Under each of a gripper's two vacuum bars, a soft layer must seal against the tops of cardboard cartons, which are uneven and porous. The bar's flat underside is 1,260 × 112 mm; from its middle, 40 check valves with 13 mm heads stand 2 mm proud in two rows, 25 mm to each side of the centreline, 20 to a row at 60 mm pitch, and a 4 mm sensing hole lies 150 mm along and 42 mm aside. Both bars together have to hold 4.5 kN at 30 kPa of vacuum, each valve must serve a space of its own, and 1,000 layers are used a year, besides spares.

Holding force is open area times vacuum, so the windows take as much of the sheet as the valve pitch allows. Each is 50 × 40 mm with 6 mm corners, 19.7 cm², centred on its valve. Eighty of them at 30 kPa hold 4.7 kN. That leaves 10 mm walls between neighbours, to keep one leaking cell from emptying the next.

The layer covers the whole bar, with an 11 mm rim along the sides and 35 mm at the ends. It is 20 mm thick, so it can follow uneven flaps and still keep cartons off the valve heads. The sensing hole opens just inside its window, 1 mm from the wall. Laser cutting makes outline and windows in one pass from foam sheet without a die. The layer is glued to the bar and renewed when worn.

CAD program (build123d, mm):

```python
"""Suction foam."""

import math
from collections import namedtuple
from build123d import *

BAR_L = 1260
BAR_W = 112
FOAM_T = 20
UP = (0, 0, 1)
Hub = namedtuple("Hub", "x y r")


def headings(circles):
    """The direction of the tangent from each circle to the next."""
    pairs = zip(circles, circles[1:] + circles[:1])
    return [math.atan2(b[1] - a[1], b[0] - a[0]) - math.asin((b[2] - a[2]) / math.dist(a[:2], b[:2])) for a, b in pairs]


def outline(turns, grow=0.0):
    """A smooth loop, anticlockwise round hubs and past corners (x, y, radius), offset outward by grow."""
    ways = headings([t if isinstance(t, Hub) else (t[0], t[1], 0) for t in turns])
    arcs = []
    for k, (x, y, r) in enumerate(turns):
        sweep = (ways[k] - ways[k - 1]) % math.tau
        if not isinstance(turns[k], Hub):
            sweep, r = (sweep, r) if sweep < math.pi else (sweep - math.tau, -r)
            inward, reach = ways[k - 1] + sweep / 2, r / math.cos(sweep / 2)
            x, y = x - reach * math.sin(inward), y + reach * math.cos(inward)
        angles = [ways[k - 1] + sweep * share for share in (0, 0.5, 1)]
        arcs.append([(x + (r + grow) * math.sin(a), y - (r + grow) * math.cos(a)) for a in angles])
    pairs = zip(arcs, arcs[1:] + arcs[:1])
    return Wire([edge for a, b in pairs for edge in (Edge.make_three_point_arc(*a), Edge.make_line(a[2], b[0]))])


def oblong(wide, high, r, x=0, y=0):
    return [(x + u * wide / 2, y + v * high / 2, r) for u, v in ((-1, -1), (1, -1), (1, 1), (-1, 1))]


def prism(turns, plane, start, end, grow=0.0):
    return Solid.extrude(Face(plane.offset(start) * outline(turns, grow)), plane.z_dir * (end - start))


def remove(*solids):
    add(list(solids), mode=Mode.SUBTRACT)


SUCTION_HOLES = [((k - 9.5) * 60, y) for k in range(20) for y in (-25, 25)]

# Seals on the carton with 40 cells of 19.7 cm2, so the two bars' layers have 80. On the most porous liner (Gurley 30 s)
# these 80 leak 40 l/min for each kPa, and the gripper's four vacuum ejectors keep
# 30 kPa: 4.7 kN, against 1.4 kN of weight and 4.5 kN in a full swing at full reach
with BuildPart() as part:
    extrude(Face(outline(oblong(BAR_L, BAR_W, 3))), FOAM_T, dir=UP)
    remove(*[prism(oblong(50, 40, 6, x, y), Plane.XY, 0, FOAM_T) for x, y in SUCTION_HOLES])

result = part.part
```
